This is the outward-facing half of a toy robot's right forearm, which bends from straight to 90° at the elbow and lets the hand turn all round at the wrist. With the elbow axis as datum, the elbow link has an eye 10 mm across, 7 mm thick and bored 6.2 mm, on a shank 6 mm fore and aft and 9 mm sideways, and a sleeve about 20 mm across ends 11.8 mm above the axis; the hand's peg enters at the arm's end, 37.5 mm down, with a 9 mm journal, a 12.4 mm flange 2 to 3.6 mm in, and a friction ring 4.7 mm in, squeezed to 11.4 mm across. Between the eye and the inner half lies another friction ring, 1.5 mm thick and squeezed to 1.2 mm. The inner half takes the screws, 2.3 x 8 mm, at the elbow and 27 mm below it, the fingertips may be pushed with 5 N at 77 mm, and 60,000 are needed a year.

At the end of its bend the elbow must take 5 × 77 = 385 N mm. I let the link's shank meet the ends of a slot in the shell: it is open upward and forward, 4.75 mm deep, and its edges lie 3.08 mm from the axis. They stop the arm at straight and at 90° without an extra piece.

The half is ABS, moulded with 1.6 mm walls and parted on the arm's middle plane. A 6 mm journal stands on it, passes the eye and reaches 5.7 mm into the inner half, with a blind hole for the elbow screw. The wrist screw has its own boss, so the outer face stays free of holes.

Bent to 90°, the front of the arm swings up under the sleeve. Near the elbow, down to 5.4 mm below the axis, a facet trims it to 10.7 mm ahead of the axis at most. From 6.4 mm down it keeps its full 11.6 mm, still passes under the sleeve's rim, and clears it by only 11.8 - 11.6 = 0.2 mm. A push at the fingertips shifts the arm by the journal's play in the eye, (6.2 - 6) / 2 = 0.1 mm, and the slot's edge has another 3.08 - 3 = 0.08 mm to go before it meets the shank, about 10 mm from the axis. Under the rim, 9 mm ahead of the axis, the arm so rises by (0.1 + 0.08) × 9 / 10 = 0.16 mm, and the 0.04 mm left is less than mouldings vary. The facet must therefore run on, at 10.7 mm, to 11 mm below the axis in both halves; the gap is then 11.8 - 10.7 = 1.1 mm. The wrist end has a 9.25 mm half bore, room for the flange, and a rib that squeezes the ring. A stepped guard, 13.6 x 19 mm, decorates the outside.

CAD program (CadQuery, mm):

```python
"""Right forearm outer.

The origin lies on the elbow axis, in the parting plane: x (u) points back, y (v) up the arm, z (h) along the elbow axis.
The left half is built first, with its outside toward +z, and mirrored at the end, so the right one's outside faces -z.
"""

import math
import cadquery as cq

FOREARM = 37.5
WALL = 1.6
DRAFT = 0.7
TAPER = math.tan(math.radians(DRAFT))
PLAY = 0.25  # of a running fit, on its diameter
DEEP = 34  # beyond any crest
PILOT_D, BOSS_D = 1.8, 4.8
SPIGOT_D, SPIGOT_H = 4.2, 1  # a boss nests in its tube
SQUEEZED = 1.2
PEG_D, PEG_OUT, PEG_TOP = 9, 1.7, 3.6  # a twist peg: diameter; how far its flange stands out, and where it ends
FLANGE_FROM, RING_OVER, TIP_OVER = 2, 1.1, 2.9  # along a twist peg; O-ring and tip count from the end of the flange
HINGE_D = 6
ELBOW_EYE = 3.5
FORE = (
    (-FOREARM, -8.7, 8.7, 8.7, 0.56, 0.56, 0), (-34, -9.5, 9.4, 9.4, 0.58, 0.58, 0), (-26, -11, 10.4, 10.2, 0.66, 0.62, 0), (-14, -11.6, 10.6, 10.6, 0.78, 0.68, 0),
    (-7, -11.6, 10.2, 10.6, 0.88, 0.74, 0), (0, -11.6, 9.2, 10.5, 0.92, 0.78, 0), (2.4, -10.6, 8.4, 10.4, 0.92, 0.78, 0), (4.6, -7.6, 7, 10.2, 0.88, 0.8, 0), (6.6, -4.8, 4.8, 9.8, 0.82, 0.8, 0),
    (7.8, -1.8, 2, 9, 0.8, 0.8, 0.1))
WRIST_SCREW = (0, -27)
SHANK_D = 6
SHANK_W = 9
GUARD_V, GUARD = -9.8, ((13.6, 19, 3.6, 11), (12, 16.8, 3.2, 11.6), (9, 13.6, 2.6, 12.1))  # its three tiers: width, length, radius, height


def apart(a, b):
    return math.hypot(b[0] - a[0], max(abs(q - p) for p, q in zip(a[1:4], b[1:4])))


def traced(rows):
    """Close rows on curves that pass through the given ones and never overshoot them."""
    steps = [apart(a, b) for a, b in zip(rows, rows[1:])]
    rates = [[(q - p) / h for p, q in zip(a, b)] for a, b, h in zip(rows, rows[1:], steps)]
    slopes = [rates[0], *([2 * p * q / (p + q) if p * q > 0 else 0 for p, q in zip(a, b)] for a, b in zip(rates, rates[1:])), rates[-1]]
    out = []
    for k, h in enumerate(steps):
        count = math.ceil(h / 0.25)
        for t in (i / count for i in range(count)):
            out.append([(1 + 2 * t) * (1 - t) ** 2 * a + t * (1 - t) ** 2 * h * p + t * t * (3 - 2 * t) * b + t * t * (t - 1) * h * q
                        for a, b, p, q in zip(rows[k], rows[k + 1], slopes[k], slopes[k + 1])])
    return [*out, list(rows[-1])]


def between(rows, keys, key):
    k = min(max(sum(one <= key for one in keys), 1), len(keys) - 1)
    t = (key - keys[k - 1]) / (keys[k] - keys[k - 1])
    return [p + t * (q - p) for p, q in zip(rows[k - 1], rows[k])]


def sunk(rows, wall):
    """The rows of the face that lies one wall further in."""
    keys, out = [r[0] for r in rows], []
    for key in keys:
        v = keys[0] + wall + (key - keys[0]) * (1 - 2 * wall / (keys[-1] - keys[0]))
        near = [(between(rows, keys, v + wall * math.sin(a)), wall * math.cos(a)) for a in (k * math.pi / 24 for k in range(-12, 13))]
        row = between(rows, keys, v)
        row[1] = max(r[1] + d for r, d in near)
        row[2], row[3] = (min(r[i] - d for r, d in near) for i in (2, 3))
        out.append(row)
    return out


def arch(row, low, tilt, lean):
    """One half of a section, closed below. Its flanks lean in for draft, and an end section tilts for the same reason."""
    v, u0, u1, high, k0, k1, crest = row
    spot = lambda u, h: cq.Vector(u, v + tilt * h, h)
    edges = []
    for u, k in ((u0, k0), (u1, k1)):
        rise, run = k * (high - low), crest - u
        slant = math.copysign(min(lean * 0.02 * rise, 0.3 * abs(run)), run)
        edges.append(cq.Edge.makeBezier([spot(u, low), spot(u + slant, low + rise), spot(crest - k * run, high), spot(crest, high)]))
    return cq.Wire.assembleEdges([*edges, cq.Edge.makeLine(spot(u1, low), spot(u0, low))])


def skin(rows, wall=0.0, step=3.5):
    """A smooth half body through the rows, reaching a little past the parting. With a wall, the room inside."""
    rows = traced(rows)
    rows = sunk(rows, wall) if wall else rows
    run = [0]
    for a, b in zip(rows, rows[1:]):
        run.append(run[-1] + apart(a, b))
    count = max(round(run[-1] / step), 5)
    rows = [between(rows, run, run[-1] * k / count) for k in range(count + 1)]
    wires = []
    for k, row in enumerate(rows):
        a, b = rows[max(k - 1, 0)], rows[min(k + 1, count)]
        lean, tilt, low = min(apart(a, b) / (b[0] - a[0]), 3), TAPER * (1 - 2 * k / count) ** 3, -0.3 - wall / 4
        wires.append(arch(row, low, tilt, lean))
    return cq.Workplane(obj=cq.Solid.makeLoft(wires))


def post(at, d, h0=-1.0, h1=DEEP, grow=1):
    """A boss or core pin, d across at h0, with draft toward h1."""
    wide = d / 2 + grow * TAPER * (h1 - h0)
    return cq.Workplane(obj=cq.Solid.makeCone(d / 2, wide, h1 - h0, cq.Vector(*at, h0)))


def prism(points, h0=-1.0, h1=DEEP, grow=1.0):
    """A polygon, counter-clockwise, at its size at h0, with draft toward h1."""
    return (
        cq.Workplane("XY", origin=(0, 0, h0))
        .polyline(points).close()
        .workplane(offset=h1 - h0)
        .polyline(widened(points, grow * TAPER * (h1 - h0))).close()
        .loft(ruled=True)
    )


def widened(points, by):
    out = []
    for a, b, c in zip([points[-1], *points], points, [*points[1:], points[0]]):
        n, m = (cq.Vector(q[1] - p[1], p[0] - q[0], 0).normalized() for p, q in ((a, b), (b, c)))
        shift = (n + m) * (by / (1 + n.dot(m)))
        out.append((b[0] + shift.x, b[1] + shift.y))
    return out


def rib(u0, u1, v0, v1, h0=-1.0, h1=DEEP, grow=1.0):
    return prism([(u0, v0), (u1, v0), (u1, v1), (u0, v1)], h0, h1, grow)


def pad(wide, long, h0, h1, r, slope):
    """A rounded block of the guard, at its size at h0, narrowing toward h1."""
    tier = lambda less: cq.Sketch().rect(wide - 2 * less, long - 2 * less).vertices().fillet(r - less)
    return (
        cq.Workplane("XY", origin=(0, GUARD_V, h0))
        .placeSketch(tier(0), tier(slope * (h1 - h0)).moved(cq.Location(cq.Vector(0, 0, h1 - h0))))
        .loft(ruled=True)
    )


def turned(plane, *profile):
    """A body of revolution about the plane's y axis through the points (r, y)."""
    return cq.Workplane(plane).polyline(profile).close().revolve(360, (0, 0, 0), (0, 1, 0))


def upright(at):
    return cq.Plane.named("XZ", origin=(*at, 0))


def ceiling(room, at):
    """Where a core pin ends: at the wall's level."""
    line = cq.Edge.makeLine(cq.Vector(*at, 0), cq.Vector(*at, DEEP))
    return max(point.Z for point in line.intersect(room.val()).Vertices()) - 0.2


def pilot(at, mouth, end):
    """The drafted hole for a thread-forming screw."""
    return post(at, PILOT_D + 0.1, mouth - 0.1, end, -0.75)


WRIST = cq.Plane(origin=(0, -FOREARM, 0), xDir=(0, 0, -1), normal=(1, 0, 0))  # its y runs up the twist axis


def twist_rib():
    """Inside the end wall of a half shell: the rib that the O-ring rubs in."""
    wide, ring = PEG_D / 2 + 4.6, PEG_TOP + RING_OVER - FOREARM
    return rib(-wide, wide, ring - 0.8, ring + 0.8)


def twist_bore():
    """Journal, and room for the peg's flange and O-ring."""
    r, flange, ring, tip = (PEG_D + PLAY) / 2, PEG_D / 2 + PEG_OUT + 0.2, PEG_D / 2 + SQUEEZED, PEG_TOP + TIP_OVER
    return turned(WRIST, (0, -1), (r, -1), (r, FLANGE_FROM - 0.2), (flange, FLANGE_FROM - 0.2), (flange, PEG_TOP + 0.2), (ring, PEG_TOP + 0.2), (ring, tip), (0, tip))


def end_bevel(r, wide):
    """Round the end of a link, on a twist axis."""
    return turned(WRIST, (r - wide - 1, -1), (r + 4, -1), (r + 4, wide + 4))


def spigot(at):
    return turned(upright(at), (0, -SPIGOT_H), (SPIGOT_D / 2 - 0.3, -SPIGOT_H), (SPIGOT_D / 2, 0.3 - SPIGOT_H), (SPIGOT_D / 2, 0.2), (0, 0.2))


def hinge_journal(eye, tip):
    """The journal of a friction hinge."""
    r = lambda h: HINGE_D / 2 + 0.8 * TAPER * h
    return turned(upright((0, 0)), (0, -tip), (r(-tip) - 0.3, -tip), (r(0.3 - tip), 0.3 - tip), (r(eye), eye + 0.2), (0, eye + 0.2))


def fore_body(wall=0.0):
    facet = widened([(-9.2, 6), (-16, 6), (-16, -7), (-12.1, -7), (-10.7, -5.4)], wall)  # it passes under the sleeve when the elbow is bent
    body = skin(FORE, wall, step=2.6).cut(prism(facet, -2, 14, 2))
    (wide, long, r, _), high = GUARD[0], GUARD[1][3] - wall if wall else GUARD[0][3]
    inset = wall and wall + 0.4
    return body.union(pad(wide - 2 * inset, long - 2 * inset, 7, high, r - inset, 0.12))  # the guard on its outer side


def elbow_slot():
    """The ends of this slot stop the elbow."""
    return rib(-20, SHANK_D / 2 + 0.08, -SHANK_D / 2 - 0.08, 20, -2, SHANK_W / 2 + 0.25, -1)


def make_left_forearm_outer():
    room = fore_body(WALL)

    # the inner features stay standing in the room
    hollow = (
        room.union(elbow_slot())
        .cut(post((0, 0), HINGE_D + 2.2, ELBOW_EYE))
        .cut(post(WRIST_SCREW, BOSS_D))
        .cut(twist_rib())
    )
    below = cq.Workplane("XY", origin=(0, 0, -DEEP)).box(400, 400, DEEP, centered=(True, True, False))
    arm = fore_body().cut(hollow).cut(below)

    for wide, long, r, high in GUARD[1:]:
        arm = arm.union(pad(wide, long, high - 0.7, high, r, 0.4))
    arm = arm.cut(twist_bore()).cut(end_bevel(9, 1.3))

    arm = arm.union(spigot(WRIST_SCREW)).cut(pilot(WRIST_SCREW, -SPIGOT_H, ceiling(room, WRIST_SCREW)))

    tip = ELBOW_EYE + SQUEEZED + SPIGOT_H
    return arm.union(hinge_journal(ELBOW_EYE, tip)).cut(pilot((0, 0), -tip, ceiling(room, (0, 0))))


shape = make_left_forearm_outer()

result = shape.mirror("XY")
```
